Closed lower shell of a 13 kg quadcopter that flies in rain; a metal frame inside carries the arms. 100 a year. Datum: middle of the underside, x right as seen from the front, y rear, z up, mm.
- Lid at z 67: 14 M3 screws, (±112,0), (±112,±48), (±77,±128), (±48,±133)
- Arm flanges 54x50 on the diagonals, 153 out, axes rising 4° from z 26; each clamps two cheeks inside, ±18.5 aside, and has two 3 mm dowels; the cheeks' tabs, 8 thick, pass through the floor from 131.5 to 143 out
- Battery drawer from the rear: 141 wide, z 3.5 to 47.2, nose y −91.7, catches at z 25, of which the right one presses a switch at (79.5,136.8); plug 28x14 at z 26
- Deck z 48, screws (±75.5,±52); belly plate, M4, (±51,±51); leg flanges, M4, 120 out, ±14 aside
- Front: 40 mm fan (x −66, z 36); panel screws x ±40, z 23.5, 48.5
- Sides (y,z): rails (−42,44), (−22,44); radio, right (32,38); left, 12 mm switch (6,44), gland (30,35); arming socket (−138,52,25)

So many bosses, walls and slanted seats in one closed shell, at 100 a year, suit laser-sintered PA12: no tool, and no draft. As the frame carries the arms, the walls can be 1.5 mm.

At each corner the wall behind the arm's flange is 3 mm thick and cut through, so the flange can reach the cheeks and clamp metal on metal. One dowel passes a 3.2 mm hole and the other a slot 3.6 mm long, because the distance between sintered holes scatters.

The rim is 8 mm wide and 4 mm thick, with a 2 mm deep groove for a sponge gasket that surrounds every lid screw. The drawer runs in a tunnel 142 mm wide, with a 1 mm chamfer round its mouth and a bulkhead 2.3 mm beyond its nose. Bosses take melted-in inserts for lid, panel, rails and legs. The lid's bosses start at z 56, with holes 10 mm deep, but the one at (−48,−133) starts at z 57, with a 9 mm hole: the top of the fan under it ends at z 56, so without that 1 mm a fan or hull that is slightly off size would jam there. Ten 3 mm holes drain the floor; four more, over the leg flanges, do nothing.

The part in FreeCAD (millimetres):

```python
"""Hull."""

import FreeCAD as App
import Part
from FreeCAD import Vector
import math

CORNERS = range(4)  # front right, rear right, rear left, front left
SIDES = (1, -1)
CLEAR = {2.5: 2.9, 3: 3.4, 4: 4.5, 5: 5.5}  # clearance holes
SINK = 2.24  # a countersunk head, in diameters
INSERT_L = {3: 5, 4: 8}
PILOT = 2.3  # for 2.9 tapping screws
ARM_Z = 26  # the arms' axes meet here
DIHEDRAL = 4
BODY_W, BODY_H, NOSE_W = 250, 72, 180
END_Y, NOSE_Y, SIDE_Y = 146, 122, 87  # the body's length
WALL = 1.5
RIM_Z = 67
RIM_W = 8
RIM_T = 4
KEEL_CHAMFER, LID_CHAMFER = 9, 4
GASKET_IN = 2.5
GASKET_W = 3
GROOVE_W, GROOVE_DEEP = 5, 2
EAR_D = 18
GROOVE_EAR = (15, 7)
PILLAR_U, PILLAR_T, PILLAR_DEEP = 153, 3, 8  # the corner that an arm socket is bolted through
TUNNEL_X, BULKHEAD_Y, BULKHEAD_T = 71, -94, 3  # 2.3 clear of the drawer's nose: the door is its stop
TUNNEL_PAD = 0.3
MOUTH_CHAMFER = 1
DRAINS, DRAIN_D = [(s * x, y) for s in SIDES for x, y in ((36, -138), (64, -82), (64, 138), (76, 138), (96, -30), (84, 72), (84, -72))], 3
EXHAUST_AT = (97, 28)
EXHAUST_SLOT = (26, 4)
EXHAUST_PITCH = 6
RUNNER_Z, RUNNER_W, RUNNER_PAD_D = 3.3, 8, 14
DECK_SCREWS = [(s * 75.5, t * 52) for s in SIDES for t in SIDES]
SIDE_SCREWS = [(112, -48), (112, 48), (77, -128), (77, 128)]
END_SCREWS = [(s * 48, t * 133) for s in SIDES for t in SIDES]
PLAIN_SCREWS = END_SCREWS + [(s * SIDE_SCREWS[0][0], 0) for s in SIDES]
LID_SCREWS = [(s * x, y) for s in SIDES for x, y in SIDE_SCREWS] + PLAIN_SCREWS
LID_BOSS_H = 11
FAN_BOSS_H = 10  # the lid's boss over the fan stays 1 clear of it
LID_BOSSES = [([at for at in LID_SCREWS if at != END_SCREWS[-1]], LID_BOSS_H), (END_SCREWS[-1:], FAN_BOSS_H)]
CHEEK_V, CHEEK_T = 18.5, 8  # from the arm's plane to a cheek's middle
CHEEK_BACK = 131.5
CHEEK_TAB = 11.5
CHEEK_CHIN = (4, 13)
CHEEK_SLIDE = (6.2, 2.5)
DECK_Z = 48
DECK_T = 2
DECK_END = 117
BELLY_X = 51
BELLY_SCREWS = [(s * BELLY_X, t * BELLY_X) for s in SIDES for t in SIDES]
PANEL_Z = BODY_H / 2
VENT_SCREWS = [(s * 40, t * 12.5) for s in SIDES for t in SIDES]
FAN_X = -66
FAN_P = 32
FAN_BORE = 37.4
FAN_SCREWS = [(s * FAN_P / 2, t * FAN_P / 2) for s in SIDES for t in SIDES]
TRAY_H = 30
CATCH_X = 73.5
CATCH_T = 3
CATCH_H = 16
CATCH_Z = 25
CATCH_ROOT = 107
CATCH_BARB = 2.2
LATCH_SWITCH, LATCH_SWITCH_AT = (13.3, 5.3, 6.5), (79.5, 136.8, CATCH_Z)  # the right catch's second barb presses it, once the first is behind the wall
INLET_Z = 26
INLET = (28, 14)
INLET_SCREW_X = 20
ACCESS_D = 8
RAIL_Y = -32
RAIL_Z = 44
RAIL_SCREW = 10
GLAND_AT, SWITCH_AT = (30, 35), (6, 44)  # y and height on the left wall
KEY_AT = (-138, 52, 25)
KEY_BOSS = (23, 17, 19)
KEY_FLOOR = 3
KEY_NUT = (12, 2.5)
RADIO_AT = (130, 32, 38)
RADIO_LEAN = 9
RADIO_MOUNTS = [(s * 15, t * 15) for s in SIDES for t in SIDES]
RADIO_WAY = 11
RADIO_GROOVE = (16.5, 2, 1.2)
FLANGE = (54, 50)
FLANGE_T = 5
FLANGE_HOLES = [(x, s * CHEEK_V) for x in (19, -21) for s in SIDES]
FLANGE_RIB_W, FLANGE_RIB_R = 10, 2.1  # ribs behind the flange reach through the hull, so that the screws clamp metal on metal
DOWELS = [(-9, s * CHEEK_V) for s in SIDES]
DOWEL_WAY, DOWEL_SLOT = 3.2, 3.6  # in the hull, one passes a hole and the other a slot that points at it
TAIL_D = 35
PLUNGER_R = 23
TIE_SCREWS = [(120, s * 14) for s in SIDES]
LEG_RIB = (10, 2, 17)


def pos(x, y, z=0):
    return App.Placement(Vector(x, y, z), App.Rotation())


def rot(x, y, z):
    turn = App.Rotation(Vector(1, 0, 0), x) * App.Rotation(Vector(0, 1, 0), y) * App.Rotation(Vector(0, 0, 1), z)
    return App.Placement(Vector(0, 0, 0), turn)


FRONT = pos(0, -END_Y, PANEL_Z) * rot(90, 0, 0)  # z out of the hull's front, y up
RADIO_SEAT = pos(*RADIO_AT) * rot(0, 90 - RADIO_LEAN, 0)  # z outward, x down
LATCH_SWITCH_SEAT = pos(*LATCH_SWITCH_AT) * rot(0, 0, -90) * rot(90, 0, 0)  # z toward the catch, x to the front
LATCH_LEADS_X = LATCH_SWITCH_AT[0] + LATCH_SWITCH[2] / 2 + 0.5


def corner(k):
    return rot(0, 0, 90 * k - 45)


def arm_axis(k):
    return pos(0, 0, ARM_Z) * corner(k) * rot(0, -DIHEDRAL, 0)


def across_arm(k, u):
    """On the arm's axis at u: z outward, x down."""
    return arm_axis(k) * pos(u, 0, 0) * rot(0, 90, 0)


def side_wall(side, y, z):
    """On a side wall: z outward, x along the body."""
    return pos(side * BODY_W / 2, y, z) * rot(0, 0, side * 90) * rot(90, 0, 0)


ACCESS_HOLES = [(s * INLET_SCREW_X, INLET_Z - PANEL_Z) for s in SIDES]


def placed(shape, places):
    """A copy of the shape at each place."""
    return [shape.transformed(place.toMatrix()) for place in places]


def about(size, middle=0):
    """The range of a size round its middle."""
    return middle - size / 2, middle + size / 2


def block(x, y, z):
    """A box from its ranges in x, y and z."""
    return Part.makeBox(x[1] - x[0], y[1] - y[0], z[1] - z[0], Vector(x[0], y[0], z[0]))


def prism(points, way):
    return Part.Face(Part.makePolygon(points + points[:1])).extrude(way)


def discs(points, d, z, high, place=App.Placement()):
    """Cylinders from z, up or down by high."""
    low = min(z, z + high)
    return [Part.makeCylinder(d / 2, abs(high), Vector(x, y, low)).transformed(place.toMatrix()) for x, y in points]


def slot(start, end, width, z, high):
    """A slot with round ends, from the centre of one to the centre of the other."""
    a, b = Vector(start[0], start[1], z), Vector(end[0], end[1], z)
    along = (b - a).normalize() * (width / 2)
    side = Vector(-along.y, along.x, 0)
    edges = [
        Part.LineSegment(a - side, b - side),
        Part.Arc(b - side, b + along, b + side),
        Part.LineSegment(b + side, a + side),
        Part.Arc(a + side, a - along, a - side),
    ]
    return Part.Face(Part.Wire([e.toShape() for e in edges])).extrude(Vector(0, 0, high))


def rounded_block(x, y, r, high):
    """A box on the XY plane, with its upright edges rounded."""
    box = block(about(x), about(y), (0, high))
    return box.makeFillet(r, [e for e in box.Edges if e.BoundBox.ZLength > high / 2])


def both_ways(quarter):
    """A quarter outline, from the x axis toward the y axis, mirrored all round."""
    half = quarter + [(-x, y) for x, y in reversed(quarter)]
    return half + [(-x, -y) for x, y in half]


def body_plan(inset, z, high):
    """The body from above, drawn in by inset."""
    lean = inset * (math.sqrt(2) - 1)
    side, nose = BODY_W / 2 - inset, NOSE_W / 2 - inset
    points = both_ways([(side, SIDE_Y - lean), (nose, NOSE_Y - lean), (nose, END_Y - inset)])
    return prism([Vector(x, y, z) for x, y in points], Vector(0, 0, high))


def to_wall(at, by):
    """From a screw of the lid, straight toward the nearest wall."""
    x, y = at
    return (x, y + math.copysign(by, y)) if at in END_SCREWS else (x + math.copysign(by, x), y)


def eared_band(inset, width, z, high, ear, eye=0):
    """A band round the body, with an ear round each of the lid's screws."""
    whole = body_plan(inset, z, high)
    band = whole.cut(body_plan(inset + width, z, high))
    ears = [slot(at, to_wall(at, 2 * RIM_W), ear, z, high).common(whole) for at in LID_SCREWS]
    eared = band.fuse(ears).removeSplitter()
    if eye:
        eared = eared.cut(discs(LID_SCREWS, eye, z, high))
    return eared


def body_section(inset=0):
    """The body from the front, drawn in by inset."""
    x, lean = BODY_W / 2 - inset, inset * (2 - math.sqrt(2))
    low, top = KEEL_CHAMFER - lean, LID_CHAMFER - lean
    right = [(x - low, inset), (x, inset + low), (x, BODY_H - inset - top), (x - top, BODY_H - inset)]
    points = right + [(-a, b) for a, b in reversed(right)]
    return prism([Vector(a, -END_Y - 1, b) for a, b in points], Vector(0, 2 * END_Y + 2, 0))


def socket_back(play=0):
    """An arm socket's tail, with a rib to each of its screws."""
    radius = TAIL_D / 2 + play
    back = Part.makeCylinder(radius, PILLAR_T, Vector(0, 0, -PILLAR_T))
    x, y = FLANGE_HOLES[0]
    back.rotate(Vector(0, 0, 0), Vector(0, 0, 1), math.degrees(math.atan2(y, x)))  # its seam lies inside a rib
    ribs = [slot((x / 2, y / 2), (x, y), FLANGE_RIB_W + 2 * play, -PILLAR_T, PILLAR_T) for x, y in FLANGE_HOLES]
    back = back.fuse(ribs).removeSplitter()
    inner = [
        e for e in back.Edges
        if e.BoundBox.ZLength > PILLAR_T / 2 and math.hypot(e.CenterOfMass.x, e.CenterOfMass.y) < radius + 0.1
    ]
    return back.makeFillet(FLANGE_RIB_R - play, inner)


rim_low = RIM_Z - RIM_T
room = body_plan(WALL, 0, RIM_Z).common(body_section(WALL))
hull = body_plan(0, 0, RIM_Z).common(body_section()).cut(room)
hull = hull.fuse(eared_band(0, RIM_W, rim_low, RIM_T, EAR_D)).removeSplitter()

# corner pillars, and the bosses of the legs' inner screws
pillar = block(about(63.5, 3.25), about(FLANGE[1]), (-PILLAR_DEEP, 0))
hull = hull.fuse(placed(pillar, [across_arm(k, PILLAR_U) for k in CORNERS])).removeSplitter()
hollow = block(about(FLANGE[0] + 1.6, 1.6), about(2 * CHEEK_V + CHEEK_T + 0.4), (-PILLAR_DEEP, 0))
hull = hull.cut(placed(hollow, [across_arm(k, PILLAR_U - PILLAR_T) for k in CORNERS]))
leg_spots = [(corner(k) * pos(*p)).Base for k in CORNERS for p in TIE_SCREWS]
leg_holes = [(p.x, p.y) for p in leg_spots]
ribs = []  # they carry those screws to the pillar
r, (y, thick, high) = TIE_SCREWS[0][0], LEG_RIB
for s in SIDES:
    outline = [(r - 2, WALL), (PILLAR_U - 1, WALL), (PILLAR_U - 1, high), (r + 16, high), (r - 2, WALL + 8.5)]
    rib = prism([Vector(a, s * y - thick / 2, b) for a, b in outline], Vector(0, thick, 0))
    ribs += placed(rib, [corner(k) for k in CORNERS])
hull = hull.fuse(discs(leg_holes, 8.2, WALL, 8.5) + ribs).removeSplitter()

# battery tunnel with its bulkhead, guides and deck posts, a drained pocket for each catch and a seat for the latch switch
catch_out, catch_front, pocket = CATCH_X + CATCH_T + CATCH_BARB + 0.7, CATCH_ROOT - 7, 15
back_y = END_Y - WALL
tunnel_y, tunnel_z = (BULKHEAD_Y, back_y), (WALL, DECK_Z)
reach = TUNNEL_X + WALL + 1
windows = []
for y, width in ((-27, 44), (27, 44), (75, 36)):
    windows += placed(rounded_block(width, 28, 8, 2 * reach), [pos(-reach, y, 26) * rot(0, 0, 90) * rot(90, 0, 0)])
walls = [block((x, x + WALL), tunnel_y, tunnel_z).cut(windows) for x in (TUNNEL_X, -TUNNEL_X - WALL)]
pocket_walls = block(about(2 * (catch_out + 1.2)), (back_y - pocket - 1.2, back_y), (WALL, CATCH_Z + CATCH_H / 2 + 1.7))
switch_block = block(about(LATCH_SWITCH[0] + 3), about(LATCH_SWITCH[1] + 3), (LATCH_SWITCH_AT[0] + 1 - NOSE_W / 2, 0))
hull = hull.fuse(walls + [pocket_walls] + placed(switch_block, [LATCH_SWITCH_SEAT])).removeSplitter()

switch_room = block(about(LATCH_SWITCH[0] + 0.3), about(LATCH_SWITCH[1] + 0.3), (-LATCH_SWITCH[2], 1))
hull = hull.cut(placed(switch_room, [LATCH_SWITCH_SEAT]))
hull = hull.cut(block(about(3.6, LATCH_LEADS_X), (LATCH_SWITCH_AT[1] - LATCH_SWITCH[0], LATCH_SWITCH_AT[1]), about(3.6, CATCH_Z)))
hull = hull.cut(block((-TUNNEL_X, TUNNEL_X), tunnel_y, tunnel_z))
hull = hull.cut(block(about(2 * (CATCH_X + CATCH_T + 0.5)), (catch_front, back_y), about(CATCH_H + 1, CATCH_Z)))
hull = hull.cut(block((-catch_out, catch_out), (back_y - pocket, back_y), about(CATCH_H + 1, CATCH_Z)))
for s in SIDES:
    across = about(catch_out - TUNNEL_X - WALL, s * (TUNNEL_X + WALL + catch_out) / 2)
    hull = hull.cut(block(across, (back_y - pocket, back_y), (WALL, CATCH_Z)))
hull = hull.removeSplitter()

inside = [block(about(2 * (TUNNEL_X + WALL)), (BULKHEAD_Y - BULKHEAD_T, BULKHEAD_Y), tunnel_z)]
inside += [block(about(RUNNER_W, s * BELLY_X), tunnel_y, (WALL, RUNNER_Z)) for s in SIDES]
inside += discs(BELLY_SCREWS, RUNNER_PAD_D, WALL, RUNNER_Z - WALL)
guide = [(TUNNEL_X, BULKHEAD_Y), (TUNNEL_X, BULKHEAD_Y + 28), (TUNNEL_X - TUNNEL_PAD, BULKHEAD_Y + 20), (TUNNEL_X - TUNNEL_PAD, BULKHEAD_Y)]
inside += [prism([Vector(s * x, y, WALL) for x, y in guide], Vector(0, 0, TRAY_H / 2)) for s in SIDES]
roof, deck_end = DECK_Z - 0.2, DECK_END + 0.5
# they lead the pack under the deck's edge
lead = [(deck_end, roof), (back_y, roof), (back_y, rim_low), (END_SCREWS[0][1], rim_low), (deck_end, roof + DECK_T)]
inside += [prism([Vector(s * END_SCREWS[0][0] - WALL / 2, y, z) for y, z in lead], Vector(WALL, 0, 0)) for s in SIDES]
inside += discs(DECK_SCREWS, 7, WALL, DECK_Z - WALL)
bulkhead = pos(0, BULKHEAD_Y, 0) * rot(90, 0, 0)
inlet_screws = [(s * INLET_SCREW_X, INLET_Z) for s in SIDES]
inside += discs(inlet_screws, 8, 0, 8, bulkhead)
hull = hull.fuse(inside).removeSplitter()

# bosses for lid, end panel, rails, radio and arming key
bosses = []
for screws, high in LID_BOSSES:
    bosses += discs(screws, 9, RIM_Z - high, high)
    bosses += [slot(at, to_wall(at, 10.5), 4, RIM_Z - high, high) for at in screws]
bosses += discs(VENT_SCREWS, 8, -1, -7, FRONT)
rails = [side_wall(s, RAIL_Y, RAIL_Z) * pos(t * RAIL_SCREW, 0) for s in SIDES for t in SIDES]
bosses += placed(Part.makeCylinder(4, 7, Vector(0, 0, -8)), rails)
hull = hull.fuse(bosses).removeSplitter()
pad = placed(block(about(42), about(42), (-20, 0)), [RADIO_SEAT])[0]
pad = pad.common(block((BODY_W / 2 - 1, BODY_W), (0, END_Y), (0, BODY_H)))
key_boss = block(about(KEY_BOSS[0] + 1, -BODY_W / 2 - KEY_BOSS[0] / 2 + 0.5), about(KEY_BOSS[1], KEY_AT[1]), (KEY_AT[2], KEY_AT[2] + KEY_BOSS[2]))
hull = hull.fuse([pad, key_boss] + discs(RADIO_MOUNTS, 7, 0, -10, RADIO_SEAT)).removeSplitter()
hull = hull.cut(eared_band(GASKET_IN + (GASKET_W - GROOVE_W) / 2, GROOVE_W, RIM_Z - GROOVE_DEEP, GROOVE_DEEP, *GROOVE_EAR))

# seats of the arm sockets, and the slots for the cheeks' tabs
seats = [across_arm(k, PILLAR_U) for k in CORNERS]
hull = hull.cut(placed(block(about(FLANGE[0] + 4), about(FLANGE[1] + 0.6), (0, FLANGE_T)), seats))
(x, y), play = DOWELS[1], (DOWEL_SLOT - DOWEL_WAY) / 2
ways = [socket_back(0.2), slot((x, y - play), (x, y + play), DOWEL_WAY, -PILLAR_T, PILLAR_T)]
ways += discs(DOWELS[:1], DOWEL_WAY, 0, -PILLAR_T)
ways += discs([(PLUNGER_R, 0)], 5, 0, -1.5)
hull = hull.cut([part for way in ways for part in placed(way, seats)])
back, across = CHEEK_SLIDE
tab = block(about(CHEEK_TAB + back + 1), about(CHEEK_T + across + 0.4), (0, CHEEK_CHIN[0]))
hull = hull.cut(placed(tab, [corner(k) * pos(CHEEK_BACK + (CHEEK_TAB - back - 0.6) / 2, s * (CHEEK_V - across / 2)) for k in CORNERS for s in SIDES]))
holes = discs(leg_holes, 5, 0, INSERT_L[4] + 1)
for screws, high in LID_BOSSES:
    holes += discs(screws, 4, RIM_Z, -high + 1)
holes += discs(DECK_SCREWS, PILOT, DECK_Z, -10)
holes += placed(Part.makeCylinder(2, 7, Vector(0, 0, -7)), rails + [FRONT * pos(*p) for p in VENT_SCREWS])
hull = hull.cut(holes)
hull = hull.cut(discs(BELLY_SCREWS, CLEAR[4], RUNNER_Z, -RUNNER_Z))
sink_deep = SINK * 2 - CLEAR[4] / 2
hull = hull.cut([Part.makeCone(CLEAR[4] / 2, SINK * 2, sink_deep, Vector(x, y, RUNNER_Z - sink_deep)) for x, y in BELLY_SCREWS])

# air, battery and cable openings
openings = discs([(FAN_X, 0)], FAN_BORE, 0, -WALL, FRONT)
openings += discs([(FAN_X + x, y) for x, y in FAN_SCREWS], CLEAR[4], 0, -WALL, FRONT)
openings += discs(ACCESS_HOLES, ACCESS_D, 0, -WALL, FRONT)
x, half = EXHAUST_AT[0], (EXHAUST_SLOT[0] - EXHAUST_SLOT[1]) / 2
for i in range(-3, 4):
    y = EXHAUST_AT[1] + i * EXHAUST_PITCH
    openings.append(slot((x - half, y), (x + half, y), EXHAUST_SLOT[1], 0, WALL))
openings += discs(DRAINS, DRAIN_D, 0, WALL)
hull = hull.cut(openings)


def mouth(grow, y):
    """The tunnel's mouth at y, drawn out by grow."""
    x, low, top = TUNNEL_X + grow, RUNNER_Z - grow, roof + grow
    return Part.makePolygon([Vector(-x, y, low), Vector(x, y, low), Vector(x, y, top), Vector(-x, y, top), Vector(-x, y, low)])


hull = hull.cut(Part.makeLoft([mouth(MOUTH_CHAMFER, END_Y), mouth(0, END_Y - MOUTH_CHAMFER)], True, True))
hull = hull.cut(block((-TUNNEL_X, TUNNEL_X), (back_y, END_Y), (RUNNER_Z, roof)))
hull = hull.cut(block(about(2 * (CATCH_X + CATCH_T + 0.3)), (back_y, END_Y), about(CATCH_H + 1, CATCH_Z)))

openings = [block(about(INLET[0] + 0.4), (BULKHEAD_Y - 8, BULKHEAD_Y), about(INLET[1] + 0.4, INLET_Z))]
openings += discs(inlet_screws, PILOT, 0, 8, bulkhead)
openings += placed(rounded_block(32, 28, 6, 8), [bulkhead * pos(s * 48, INLET_Z) for s in SIDES])
openings += placed(Part.makeCylinder(6.15, WALL + 1, Vector(0, 0, -WALL - 1)), [side_wall(-1, *GLAND_AT), side_wall(-1, *SWITCH_AT)])
openings += discs([(0, 0)], RADIO_WAY, 0, -16, RADIO_SEAT)
openings += discs(RADIO_MOUNTS, PILOT, 0, -9, RADIO_SEAT)
groove_d, groove_w, groove_deep = RADIO_GROOVE
groove = discs([(0, 0)], groove_d + groove_w, 0, -groove_deep)[0].cut(discs([(0, 0)], groove_d - groove_w, 0, -groove_deep)[0])
openings += placed(groove, [RADIO_SEAT])
hull = hull.cut(openings)
# the socket's nut slides into the boss from the inside, and can't turn there
x, y, z = KEY_AT
hull = hull.cut(Part.makeCylinder(5.15, KEY_FLOOR, Vector(x, y, z)))
hull = hull.cut(block((x - 8, x + 16), about(KEY_NUT[0] + 0.4, y), (z + KEY_FLOOR, z + KEY_BOSS[2] - 1.5)))

result = hull.removeSplitter()
Part.show(result)
```
